- Thirty-two magnets of alternating polarity turn above a ring of flat coils. Under the coils their flux needs a way back, or it enters an aluminium floor and brakes the motor.
- Three of this part, stacked and bonded, form that path: 450 a year.
- Room: an annular pocket of 158 to 208 mm diameter; 1.8 mm for the whole stack with its bond lines.
- Magnets: 15 mm long radially, on a mean diameter of 185 mm. Peak field in the gap 0.45 T, reversing at up to 24 Hz.
- Six M2.5 screws on a 184 mm circle, 60° apart, go through the stack into the floor.
- The torque must stay smooth.

Flux decides the thickness. Half a pole carries about 0.29 T × 9 mm × 15 mm. Through three 0.5 mm sheets, 24.4 mm wide, that makes about 1.1 T, or 1.2 T at a screw hole; two sheets would run near 1.6 T. Three sheets and their bond lines fit in 1.8 mm.

I use M400-50A electrical steel. The flux enters through the sheets' faces, so the varnish between them does little against eddy currents. What keeps these small is the silicon, which more than doubles mild steel's resistivity, and the low frequency: at 24 Hz they take less than 1 W. Laser cutting suits a plain ring, and 450 a year wouldn't repay a stamping tool. The ring runs from 158.6 to 207.4 mm, so each cut edge has 0.3 mm to the pocket.

There are no teeth to cog. The only disturbances are six 2.9 mm screw holes. Sixty degrees is 5⅓ magnet pitches, so the pulls at the holes fall in three phases and cancel. Each sheet is stacked one hole further round, which evens out its rolling direction.

The part in FreeCAD (millimetres):

```python
"""Return lamination."""

from math import cos, radians, sin

import FreeCAD as App
import Part
from FreeCAD import Vector

CUT_PLAY = 0.3  # round each laser-cut edge
BOSS_R = 79
SCREW = 2.5  # the usual screw of the stage
LAMINATION_T = 0.5
COIL_R = 92
COIL_START = 112.5  # the first coil of phase U
POCKET_R = 104
IRON_SCREWS = 6
CLEAR = {2: 2.4, 2.5: 2.9, 3: 3.4}


def polar(r, angle):
    return r * cos(radians(angle)), r * sin(radians(angle))


def angles(count, start=0):
    return [start + 360 * k / count for k in range(count)]


def bolt_circle(r, count, start=0):
    return [polar(r, a) for a in angles(count, start)]


IRON_HOLES = bolt_circle(COIL_R, IRON_SCREWS, COIL_START)


def ring(inner, outer, height):
    bore = Part.makeCylinder(inner, height + 2, Vector(0, 0, -1))
    return Part.makeCylinder(outer, height).cut(bore)


lamination = ring(BOSS_R + CUT_PLAY, POCKET_R - CUT_PLAY, LAMINATION_T)
for x, y in IRON_HOLES:
    hole = Part.makeCylinder(CLEAR[SCREW] / 2, LAMINATION_T + 2, Vector(x, y, -1))
    lamination = lamination.cut(hole)

result = lamination
Part.show(result)
```
